- Turns in a door lock when the right key is in, and drives a flat tailpiece. Depths are from its front, heights from its axis.
- Housing: 12.7 mm bore, 25 mm deep, with a front recess of 14.8 x 1.5 mm.
- Pins of 2.94 mm, with flat tips of 0.8 mm, come from above at depths 6.3, 10.1, 13.9, 17.7 and 21.5. They must rest 2.16 mm below the axis with no key.
- Key blade: 2 mm thick, from height -6.25 to 2.6. One side is cut back to 0.3 mm from the centre plane above -2.4, the other between -5.2 and -3.2.
- Cap: M12 x 0.75, 15 mm outside, from depth 25.05; its floor is at 33.8. A sprung 1.5 mm pin, 4.2 mm off the axis, locks it.
- Tailpiece head: 1.5 x 10.4 mm, depth 30.95 to 33.65; 1.5 Nm. It needs at least 118° of free swing. A 0.8 mm disc lies in front of it.
- Outdoors; 50,000 a year.

Concentric steps, a fine thread and small cross holes suit free-cutting brass C360, turned from bar. The front gets the satin nickel finish.

The body is 12.62 mm, which leaves 0.04 mm of play all round. The 14.5 mm collar stops it from going in too far, and the cap holds it from behind. A groove of 11 x 1.5 mm gives the thread tool room to run out. The keyway has 0.1 mm of play a side and is open at the bottom, so it can be slit and then broached. A conical dimple in the face leads the key in.

Two wedge lugs, 3.5 mm tall, drive the tailpiece on both wings, so it sees a pure couple. Flanks at 29° leave 2 x (90 - 29) = 122° of free swing. The tailpiece bears on them from 2.1 to 5.2 mm off the axis. At the mean radius of 3.65 mm each lug pushes with 1500 / 7.3 = 205 N. One lug also houses the cap's pin in a 1.6 mm hole, which makes it the weaker of the two.

CAD program (CadQuery, mm):

```python
"""Plug. Its axis is the y axis and z is up. Its front lies at y = -23.5, so a depth in the brief is y + 23.5."""

from math import cos, radians, sin, tan
import cadquery as cq

COLLAR_Y = -23.5
PLUG_HEAD = 14.5
PLUG_HEAD_T = 1.5
PLUG_D = 12.7
BODY_END = 1.5
PLUG_END = 6.5
CAP_END = 11.5
CAP_THREAD = 12
CHAMBER_D = 3
CHAMBER_FLOOR = -2.4
CHAMBERS = [COLLAR_Y + 6.3 + 3.8 * i for i in range(5)]
KEY_T = 2
KEY_WEB = 0.3
KEY_Z = (-6.25, 2.6)
KEY_WARD = -2.4
KEY_GROOVE = (-5.2, -3.2)
DIMPLE_D, DIMPLE_Z = 5.5, -2.5
PLUG_PLAY = 0.04
PLUG_NECK = BODY_END + 0.05
RELIEF_D = 11
RELIEF_W = 1.5
CAP_PIN_X = 4.2
CAP_PIN_D = 1.5
CAP_PIN_Y = 6
CAP_SPRING_L = 6
CAP_WALL = 1.2
DRIVE_END, DRIVE_SLANT, DRIVE_NOSE = CAP_END - CAP_WALL - 0.3, 29, 0.4  # the plug's drive lugs leave the tailpiece 122 degrees of free swing
TAIL_T = 1.5


def front(y):
    """Sketch plane (x, z) at y; it extrudes toward the viewer."""
    return cq.Workplane("XZ", origin=(0, y, 0))


def drilled(d, depth):
    """A drilled hole from z = 0 downward, with its point."""
    profile = [(0, 0), (d / 2, 0), (d / 2, -depth), (0, -depth - d / 2 * tan(radians(31)))]
    return cq.Workplane("XZ").polyline(profile).close().revolve(360, (0, 0, 0), (0, 1, 0))


def key_section(play=0):
    """The key's blade, or with play the keyway, about the plug's axis."""
    side, web, (low, high), (under, over) = KEY_T / 2 + play, KEY_WEB + play, KEY_Z, KEY_GROOVE
    low, high, ward, under, over = low - 20 * play, high + play, KEY_WARD + play, under + play, over - play
    return [(-side, low), (side, low), (side, under), (web, under), (web, over), (side, over), (side, high), (-web, high), (-web, ward), (-side, ward)]


def drive_lugs():
    """Two wedges about the plug's axis; at either end of its free swing the tailpiece's head lies flat on both."""
    apex, slant, length = TAIL_T / 2 / sin(radians(DRIVE_SLANT)), radians(DRIVE_SLANT), DRIVE_END - PLUG_END
    x, z = apex + RELIEF_D * cos(slant), RELIEF_D * sin(slant)
    return (
        front(DRIVE_END)
        .polyline([(apex, 0), (x, -z), (x, z)])
        .close()
        .extrude(length)
        .edges("|Y")
        .edges("<X")
        .fillet(DRIVE_NOSE)
        .mirror("YZ", union=True)
        .intersect(front(DRIVE_END).circle(RELIEF_D / 2).extrude(length))
    )


r, head, neck, relief = PLUG_D / 2 - PLUG_PLAY, COLLAR_Y + PLUG_HEAD_T, PLUG_NECK, RELIEF_D / 2
plug = (
    cq.Workplane("XY")
    .polyline([
        (0, COLLAR_Y), (PLUG_HEAD / 2 - 0.3, COLLAR_Y), (PLUG_HEAD / 2, COLLAR_Y + 0.3), (PLUG_HEAD / 2, head), (r, head), (r, neck), (relief, neck),
        (relief, neck + RELIEF_W), (CAP_THREAD / 2, neck + RELIEF_W), (CAP_THREAD / 2, PLUG_END - 0.5), (CAP_THREAD / 2 - 0.5, PLUG_END), (0, PLUG_END),
    ])
    .close()
    .revolve(360, (0, 0, 0), (0, 1, 0))
    .union(drive_lugs())
)

dimple = drilled(DIMPLE_D, 1).rotate((0, 0, 0), (1, 0, 0), 90).translate((0, COLLAR_Y - 1, DIMPLE_Z))
keyway = front(PLUG_END).polyline(key_section(0.1)).close().extrude(PLUG_END - COLLAR_Y)
plug = plug.cut(dimple).cut(keyway)

chamber = drilled(CHAMBER_D, PLUG_D - CHAMBER_FLOOR - CHAMBER_D / 2 * tan(radians(31)))
for y in CHAMBERS:
    plug = plug.cut(chamber.translate((0, y, PLUG_D)))

# one lug houses the cap pin
cap_pin_hole = (
    drilled(CAP_PIN_D + 0.1, DRIVE_END - CAP_PIN_Y + CAP_SPRING_L)
    .rotate((0, 0, 0), (1, 0, 0), -90)
    .translate((CAP_PIN_X, DRIVE_END, 0))
)
plug = plug.cut(cap_pin_hole)

result = plug
```
